Between the top of a reactor's thermal core and the sheet-metal deck above it lies a shallow air space. It must be filled, so that the deck stays near room temperature and moist air doesn't reach the cold metal.

Measured down from the deck's underside and centred on the well:
- the aluminium block, 72 mm wide and 80 mm deep, has its top at 5.8 mm;
- a copper plate on its left and right, out to 56 mm from the centre, has its top at 6.8 mm;
- window frames in front and behind reach 49 mm from the centre and stay below 10 mm.

A round plastic ring, 75 mm across, passes down through the space and is fitted last. The block runs from -40 to 180 °C. The front wall is 56.8 mm from the centre. Annual need: 800.

Two metal heights and one deck call for something that adapts, so I choose silicone sponge, which bears both 180 °C and -40 °C. An 8 mm sheet is squeezed to 5.8 mm over the block, 27 %, and to 6.8 mm over the copper plates, 15 %. It therefore touches everywhere that the cold metal comes close to the deck.

The outline is 112 x 100 mm with 6 mm corners. It reaches the outer faces of both plates, covers the window frames, and stays 6.8 mm short of the front wall.

The round hole is 73 mm, 2 mm less than the ring, so the sponge grips the ring when that is pushed in and leaves no gap for air. With one thickness and square edges, a single stroke of a steel-rule die makes the pad.

The model, in FreeCAD:

```python
"""Foam pad, unsqueezed. z = 0 is its lower face and z runs up; the top, at z = 8, lies against the deck's underside. The origin is on the well's axis."""

import FreeCAD as App
import Part
from FreeCAD import Vector

RING_SPIGOT = 75
PAD = (112, 100, 8)

foam = Part.makeBox(*PAD, Vector(-PAD[0] / 2, -PAD[1] / 2, 0))
foam = foam.makeFillet(6, [e for e in foam.Edges if e.BoundBox.ZLength > PAD[2] / 2])
foam = foam.cut(Part.makeCylinder((RING_SPIGOT - 2) / 2, PAD[2]))  # it grips the well ring

result = foam
Part.show(result)
```
